Silica gel dries a see-through laboratory cabinet that has no fan, and we need the open vessel that holds the gel on the cabinet's floor, 600 a year. One charge is a 1.25 kg bag at about 0.7 kg per litre, poured in loose and tipped out for renewal elsewhere; with the water it takes up it weighs 15 N, and one person lifts it out full without spilling. The vessel stands loose on a flat floor, 485 x 485 mm clear, and comes out forwards over a sill 19.5 mm above that floor and under a shelf 86.5 mm above it, at -20 to 70 °C and wiped with water and mild detergent.

The charge fills 1.25 / 0.7 = 1.8 litres. A tray 295 x 240 x 40 mm holds 2.3 litres, so the gel lies about 29 mm deep, with 8 mm of wall above it against spilling, and its whole top is open to the air.

The way out is 86.5 - 19.5 = 67 mm high, which leaves 27 mm to spare when a 40 mm tray passes over the sill. The rim's underside is 34 mm up, above the sill, so fingers can reach it from the front; it stands out 2.4 mm as a grip.

I choose compression-moulded melamine: it is hard, can't rust and stands the detergent. Walls and floor are 3 mm. Even if the floor alone carried 20 N, gel and tray, across 295 mm, it would see 20 x 295 / 8 / (220 x 3² / 6) = 2.2 MPa, so strength doesn't decide the wall.

The sides slope 8 degrees and the mould parts at the rim's top, so the tray leaves it without side cores. A 3 mm radius round the inside of the floor lets a cloth reach the corners.

The part in OpenSCAD (millimetres):

```openscad
// Tray.

$fn = 96;

TRAY_W = 295;
TRAY_H = 40;
TRAY_RIM = 2;
TRAY_RIM_H = 6;
TRAY_R = 14;
TRAY_SLOPE = 8;
TRAY_D = 240;
TRAY_T = 3;

eps = 0.01;
arc_steps = 24;

// Rounded block from z = 0 to h, w x d with corners r at height h, narrowing
// downwards by slope; its bottom edge is rounded by fillet.
// over carries the sloped walls on above h.
module tapered_block(w, d, r, h, slope, fillet = 0, over = 0) {
    r_bottom = r - h * tan(slope);
    arc_x = r_bottom - fillet * tan((90 - slope) / 2);
    bottom = fillet > 0
        ? [for (i = [0 : arc_steps])
              let (a = -90 + (90 - slope) * i / arc_steps)
              [arc_x + fillet * cos(a), fillet + fillet * sin(a)]]
        : [[r_bottom, 0]];

    hull()
        for (x = [-1, 1], y = [-1, 1])
            translate([x * (w / 2 - r), y * (d / 2 - r), 0])
                rotate_extrude()
                    polygon(concat(
                        [[0, 0]],
                        bottom,
                        [[r + over * tan(slope), h + over], [0, h + over]]
                    ));
}

difference() {
    union() {
        // Body
        tapered_block(TRAY_W - 2 * TRAY_RIM, TRAY_D - 2 * TRAY_RIM, TRAY_R - TRAY_RIM,
                      TRAY_H, TRAY_SLOPE, fillet = 2 * TRAY_T);

        // Rim
        translate([0, 0, TRAY_H - TRAY_RIM_H])
            tapered_block(TRAY_W, TRAY_D, TRAY_R, TRAY_RIM_H, TRAY_SLOPE / 2);
    }

    // Inside
    translate([0, 0, TRAY_T])
        tapered_block(TRAY_W - 2 * (TRAY_RIM + TRAY_T), TRAY_D - 2 * (TRAY_RIM + TRAY_T),
                      TRAY_R - TRAY_RIM - TRAY_T, TRAY_H - TRAY_T, TRAY_SLOPE,
                      fillet = TRAY_T, over = eps);
}
```
